A stepper motor's rotor has two toothed cores, each a pack of 23 layers, 11.5 mm long. This is the first layer of a pack, 60,000 a year. The motor makes 200 steps a turn on two phases.

From the axis: the stator's bore is 26 mm, and the radial gap is 0.05 mm after grinding. The shaft seat is 6.04 mm across, with a flat 2.69 mm from the axis, and the layer must be tight on both. The two packs are identical. One is turned over, so that they face each other on the same flat, and their teeth must then stand half a pitch apart.

The next layer has four dimples, 1.6 mm across and 0.25 mm high, at 9 mm radius and 90° spacing, the first in line with the flat's middle. They must lock into this layer. In the press, this layer must not lock to the pack made before it.

Two hundred steps on two phases need 50 teeth. The sheet is 0.5 mm electrical steel M400-50A, since 23 layers make 11.5 mm, and it comes from a progressive die.

It is 25.9 mm across. Slots 0.96 mm wide and 0.8 mm deep, with round ends, leave teeth of about 0.67 mm, or 0.4 of a pitch.

The D hole is 6 mm, with its flat 2.65 mm from the axis, so both are nominally 0.04 mm tight. The tooth pattern stands 1.8°, a quarter pitch, off the middle of that flat. Turning the pack over puts it 1.8° off on the other side, and the two packs end up 3.6° or half a pitch apart with a single pattern.

Where the other layers have dimples, this one has four plain holes of 1.6 mm, pierced right through. The next layer's dimples press into them, and nothing sticks out to catch the previous pack.

CAD program (FreeCAD, mm):

```python
"""Rotor end sheet."""

import FreeCAD as App
import Part
from FreeCAD import Vector

SHEET = 0.5
ROTOR_TEETH = 50
TOOTH_PITCH = 360 / ROTOR_TEETH
BORE = 26
TOOTH_GAP = 0.96  # leaves teeth of 0.4 pitch
DIMPLE_D, DIMPLE_H = 1.6, 0.25  # interlocks
AIR_GAP = 0.05
ROTOR_D = BORE - 2 * AIR_GAP
ROTOR_TOOTH_DEPTH = 0.8
ROTOR_DIMPLES = [(9, 0), (0, 9), (-9, 0), (0, -9)]
CORE_BORE, CORE_FLAT = 6, 2.65  # a D hole; its flat is measured from the axis


def interlock(sheet, points, pierced):
    """In the given sheet: half-sheared dimples, or the holes that take them in a stack's first sheet."""
    depth = SHEET if pierced else DIMPLE_H
    sheet = sheet.cut([Part.makeCylinder(DIMPLE_D / 2, depth, Vector(x, y, 0)) for x, y in points])
    if not pierced:
        bumps = [Part.makeCylinder(DIMPLE_D / 2, DIMPLE_H, Vector(x, y, SHEET)) for x, y in points]
        sheet = sheet.multiFuse(bumps).removeSplitter()
    return sheet


def core_hole():
    hole = Part.makeCylinder(CORE_BORE / 2, SHEET)
    flat = Part.makeBox(CORE_BORE, CORE_BORE, SHEET, Vector(CORE_FLAT, -CORE_BORE / 2, 0))
    return hole.cut(flat)


def tooth_slot():
    """A round-bottomed slot on +x, open to the outside."""
    r = TOOTH_GAP / 2
    bottom = ROTOR_D / 2 - ROTOR_TOOTH_DEPTH
    outside = ROTOR_D / 2 + ROTOR_TOOTH_DEPTH
    a, b = Vector(bottom + r, r, 0), Vector(bottom + r, -r, 0)
    c, d = Vector(outside, -r, 0), Vector(outside, r, 0)
    wire = Part.Wire([
        Part.Arc(a, Vector(bottom, 0, 0), b).toShape(),
        Part.LineSegment(b, c).toShape(),
        Part.LineSegment(c, d).toShape(),
        Part.LineSegment(d, a).toShape(),
    ])
    return Part.Face(wire).extrude(Vector(0, 0, SHEET))


def rotor_outline():
    """The teeth stand a quarter pitch off the hole's flat, so two cores that face each other on the shaft's flat stand half a pitch apart."""
    slot = tooth_slot()
    slots = [
        slot.rotated(Vector(0, 0, 0), Vector(0, 0, 1), TOOTH_PITCH / 4 + i * TOOTH_PITCH)
        for i in range(ROTOR_TEETH)
    ]
    return Part.makeCylinder(ROTOR_D / 2, SHEET).cut(slots + [core_hole()])


pierced = True

result = interlock(rotor_outline(), ROTOR_DIMPLES, pierced)
Part.show(result)
```
